Before a heater's two live pins touch their sockets, its metal foot must already be earthed. This pin makes that connection to a floating socket for 6 mm round pins; the live tips stand 36 mm out of the foot face, and earth should lead them by at least 5 mm. It is held in an M6 thread through a 12 mm web, whose surface lies 10 mm below the foot face, over a spring washer 9.9 mm across and 1.6 mm thick. The recess wall is 7 mm from its axis, an insulator 7.5 mm on the other side, and the circuit has a 25 A breaker. It sits in air below 70 °C; 200 a year are made.

I set the tip 42 mm out of the foot face, so earth leads by 6 mm. The pin is 6 mm across with a 1.5 mm nose radius for the floating socket.

Free-cutting C360 brass conducts well and turns quickly from hexagon bar. Nickel plating keeps the contact faces clean. I keep the bar's own 10 mm hexagon as the body. Its corners reach 5.8 mm from the axis and clear the recess wall at 7 mm. The hexagon runs on to 20 mm outside the foot, where a spanner can reach it.

The M6 stud is 12 mm long. The washer takes 1.6 mm of that, so it enters the web by 10.4 mm and does not come through. A relief 2 mm long and 4.6 mm across lets the hexagon's shoulder pull down hard on the washer.

The model, in OpenSCAD:

```openscad
// Earth pin. z = 0 is the hexagon's shoulder, which bears on the washer
// 8.4 mm inside the foot face. The stud points up into the web, the tip down.

$fn = 96;

RECESS_DEPTH = 10;
PIN_D = 6;
PIN_NOSE = 1.5;
EARTH_TIP = 42;
HEX_AF = 10;
STUD_D = 6;
STUD_L = 12;
NECK_D = 4.6;
NECK_L = 2;
WASHER_T = 1.6;
EARTH_SEAT = RECESS_DEPTH - WASHER_T;
SHROUD_L = 20;

// Round pin with its rounded nose, and the necked, chamfered stud
module turned_profile() {
    bottom = -EARTH_SEAT - EARTH_TIP;
    chamfer = (STUD_D - NECK_D) / 2;
    nose = [for (a = [-90 : 3.75 : 0])
        [PIN_D / 2 - PIN_NOSE + PIN_NOSE * cos(a),
         bottom + PIN_NOSE + PIN_NOSE * sin(a)]];

    polygon(concat(
        [[0, bottom]],
        nose,
        [
            [PIN_D / 2, -EARTH_SEAT],
            [NECK_D / 2, -EARTH_SEAT],
            [NECK_D / 2, NECK_L],
            [STUD_D / 2, NECK_L],
            [STUD_D / 2, STUD_L - chamfer],
            [STUD_D / 2 - chamfer, STUD_L],
            [0, STUD_L]
        ]
    ));
}

module pin() {
    rotate_extrude() turned_profile();

    // Hexagonal body, corners on the x axis
    translate([0, 0, -EARTH_SEAT - SHROUD_L])
        cylinder(d = HEX_AF / cos(30), h = EARTH_SEAT + SHROUD_L, $fn = 6);
}

pin();
```
